This part closes the eight-sided steel box under a palletizing robot and carries its waist gearbox. From the waist axis, the box measures 470 mm across its four main sides, which are 256 mm long, and has 6 mm walls with bent corners of 18 mm outside radius. Angles run counter-clockwise, seen from above, from the middle of a main side. The gearbox stands on top with a 347 mm flange, a 284 mm pilot 10 mm deep, and eight M16 screws on a 316 mm circle, at 37.5 degrees and every 45. A gear case hangs below on the same circle, by M8 screws at 15 degrees and every 45 except 240, with 8 mm dowels at 160 and 340. At radius 215 mm and 330 degrees stands a switch holder, with M6 screws 22 mm to either side and a 12 mm switch that dips 3 mm below the surface. The arm tilts the gearbox with 5 kN m and turns it with 2.5 kN m; 100 are needed a year.

The gearbox needs a flat, true seat on a box that will be welded, so I separate the two jobs. The blank is 22 mm S235, laser-cut to the box's outline with 18 mm corners that follow the bent walls. After welding, one set-up mills a 348 mm recess 1 mm deep and bores the 284.05 mm pilot, so welding distortion doesn't reach the gearbox's own seat.

The tilt loads the worst M16 screw with 2 x 5,000 / (8 x 0.158) = 7.9 kN. The 19 mm left under the recess gives its thread about 1.2 diameters, enough in mild steel without nuts inside the box.

The M8 threads for the gear case lie midway between the M16 ones, and its dowels slide in reamed holes. For the switch there are two M6 threads and a 14 mm hole, through which its lead goes down.

If the underside that the gear case hangs on stayed as rolled and welded, distortion could still tilt the case, whose bearing guides the gearbox's centre gear. So the same set-up also faces the underside, 2 mm deep and 380 mm across, with a back-facing cutter let down through the pilot. The case reaches 187 mm from the axis, 3 mm short of the facing's edge. The 22 mm blank keeps 19 mm between the two seats.

The 2 mm that the facing needs lie on the plate's lower side. I ask the designer of the box's walls to make them 178 mm high instead of 180, so that the gearbox and its case keep their heights.

The model, in build123d:

```python
"""Base top."""

import math
from build123d import *

def polar(r, degrees, at=(0, 0)):
    return (at[0] + r * math.cos(math.radians(degrees)), at[1] + r * math.sin(math.radians(degrees)))


def ring(r, count, first=0, at=(0, 0)):
    return [polar(r, first + 360 * k / count, at) for k in range(count)]


LEAD_IN = 0.8
SKIM = 1  # what is milled off a rolled or cut face
SLIP = 0.02  # play of a spigot or pin in its H7 bore
PLATE = 20
FACING, FACING_D = 2, 380  # milled off the underside after welding, where the gear case hangs
BOX_HALF, BOX_FLAT, BOX_WALL, BOX_BEND = 235, 128, 6, 12
STOP_ANGLE = 150
STOP_RADIUS = 215
SWITCH_BLOCK_SCREWS = [(0, -22), (0, 22)]
SWITCH_D = 12
REDUCER_D = 347
REDUCER_PILOT = 284
REDUCER_CIRCLE = 158
DRIVE_ANGLE = -120
REDUCER_SCREWS = ring(REDUCER_CIRCLE, 8, DRIVE_ANGLE + 22.5)
CASE_SCREWS, CASE_DOWELS = ring(REDUCER_CIRCLE, 8)[1:], [polar(REDUCER_CIRCLE, a) for a in (-80, 100)]


def cornered(corners):
    """A polygon whose corners (x, y) or (x, y, radius) are sharp or round."""
    points = [c[:2] for c in corners]
    clockwise = sum(a[0] * b[1] - a[1] * b[0] for a, b in zip(points, points[1:] + points[:1])) < 0
    with BuildSketch() as outline:
        Polygon(*(points[::-1] if clockwise else points), align=None)
        for x, y, *radius in corners:
            if radius and radius[0]:
                fillet(outline.vertices().sort_by_distance((x, y, 0))[0], radius[0])
    return outline.sketch


def octagon(half, flat):
    return [(half, -flat), (half, flat), (flat, half), (-flat, half), (-half, flat), (-half, -flat), (-flat, -half), (flat, -half)]


DOWN = (Align.CENTER, Align.CENTER, Align.MAX)
CENTRE = [(0, 0)]


def top(z):
    return Plane.XY.offset(z)


def spots(face, points):
    turned_over = face.z_dir.Z < -0.99
    return [face.location * Pos(x, -y if turned_over else y) for x, y in points]


def holes(face, points, d, depth):
    with Locations(*spots(face, points)):
        Cylinder(d / 2, depth, align=DOWN, mode=Mode.SUBTRACT)


def flared(face, points, d, mouth):
    """A 90 degree mouth on holes: a lead-in or a countersink."""
    with Locations(*spots(face, points)):
        Cone(d / 2, mouth / 2, (mouth - d) / 2, align=DOWN, mode=Mode.SUBTRACT)


def seat(face, points, d, depth):
    """A bored or reamed hole with its lead-in."""
    holes(face, points, d, depth)
    flared(face, points, d, d + 2 * LEAD_IN)


STOP_PLACE, SWITCH_PLACE = (Rot(0, 0, a) * Pos(STOP_RADIUS, 0) for a in (STOP_ANGLE, STOP_ANGLE - 180))
DRIVE_PLACE = Rot(0, 0, DRIVE_ANGLE)


def on(place, points):
    return [tuple((place * Pos(*p)).position)[:2] for p in points]


with BuildPart() as plate:
    extrude(top(-FACING) * cornered([(*c, BOX_BEND + BOX_WALL) for c in octagon(BOX_HALF, BOX_FLAT)]), PLATE + FACING)
    holes(top(0), CENTRE, FACING_D, FACING)
    holes(top(PLATE), CENTRE, REDUCER_D + 1, SKIM)
    seat(top(PLATE - SKIM), CENTRE, REDUCER_PILOT + 0.05, PLATE)
    holes(top(PLATE), REDUCER_SCREWS, 16, PLATE)
    holes(top(PLATE), on(DRIVE_PLACE, CASE_SCREWS), 8, PLATE)
    holes(top(PLATE), on(DRIVE_PLACE, CASE_DOWELS), 8 + SLIP, PLATE)
    holes(top(PLATE), on(SWITCH_PLACE, SWITCH_BLOCK_SCREWS), 6, PLATE + FACING)
    holes(top(PLATE), on(SWITCH_PLACE, CENTRE), SWITCH_D + 2, PLATE + FACING)

result = plate.part
```
